- One of a pair that forms the moving finger of a submersible's gripper. Four a year.
- Datum: the pivot, a 12 mm bronze pin; x runs to the fingertip, z away from the fixed finger.
- The fixed finger, 12 mm thick, passes between the pair. Its tip is at x 160, z −6, and it hollows down to z −30 near x 80.
- A lug 12.7 mm thick joins the pair, from x 28 to 72 and z 24 to 44.
- A cylinder closes the finger with 211 N m, shared by both tines. It opens 50°.
- It should hold stones and shells about 50 mm thick, and also pinch small things at the tip.
- Seawater, sand and knocks.

Closed, the tips must meet while the middle stays open, so the tine arches over. Its inner edge rises to about z 23 near x 85, where the fixed finger is hollowed, and the mouth there is about 53 mm. The tip comes down to z −6 at x 160.

The tines stand 12.7 mm apart, astride the fixed finger, so by themselves their tips meet it only in side view, and a thing narrower than that slips between them and is not pinched. The pinch therefore depends on a crosspiece welded between the two tips. It is asked of the lug's designer, as a second piece from the lug's 12.7 mm plate, cut to the tine's own profile from x 150 to the end, so that it meets the fixed finger's tip at x 160, z −6. Its back edges are bevelled 3 mm for the welds, which keeps them off the gripping edge. Until it is in place the need to pinch small things at the tip is missed, so the finger should not be made without it. The tine itself stays flat, and one pattern serves both sides.

With all the torque at the tip, the pair presses with 211 / 0.16 = 1,320 N, 660 N each. The thinnest highly loaded place is near x 85, 21 mm deep. There 660 N × 75 mm on a 6 mm plate gives about 112 MPa, a little over half of 316's yield.

The flat profile is laser cut and tumbled, which takes off the edges that would cut hoses. Its eye has an 18 mm radius and is reamed to 12 in line with its mate. The bronze pin runs in it directly, so the pin is what wears and gets replaced.

CAD program (CadQuery, mm):

```python
"""Thumb tine."""

import cadquery as cq

FORK_T = 6
FINGER = 160


def blade(outline, eyes, thickness, bore):
    """A plate in x and z with eyes (x, z, radius), each bored for its bush or pin."""
    plate = cq.Workplane("XZ").polyline([p[:2] for p in outline]).close().extrude(thickness / 2, both=True)
    for x, z, radius in [p for p in outline if len(p) > 2]:
        plate = plate.edges("|Y").edges(cq.selectors.NearestToPointSelector((x, 0, z))).fillet(radius)
    for x, z, radius in eyes:
        plate = plate.union(cq.Workplane("XZ").center(x, z).circle(radius).extrude(thickness / 2, both=True))
        plate = plate.cut(cq.Workplane("XZ").center(x, z).circle(bore / 2).extrude(thickness, both=True))
    return plate


def make_thumb_tine():
    return blade([(6, -15), (45, 8), (85, 24, 30), (125, 20, 30), (FINGER, -6), (FINGER + 6, 2), (132, 38, 50), (70, 46, 60), (26, 36, 20), (0, 16)], [(0, 0, 18)], FORK_T, 12)


result = make_thumb_tine()
```
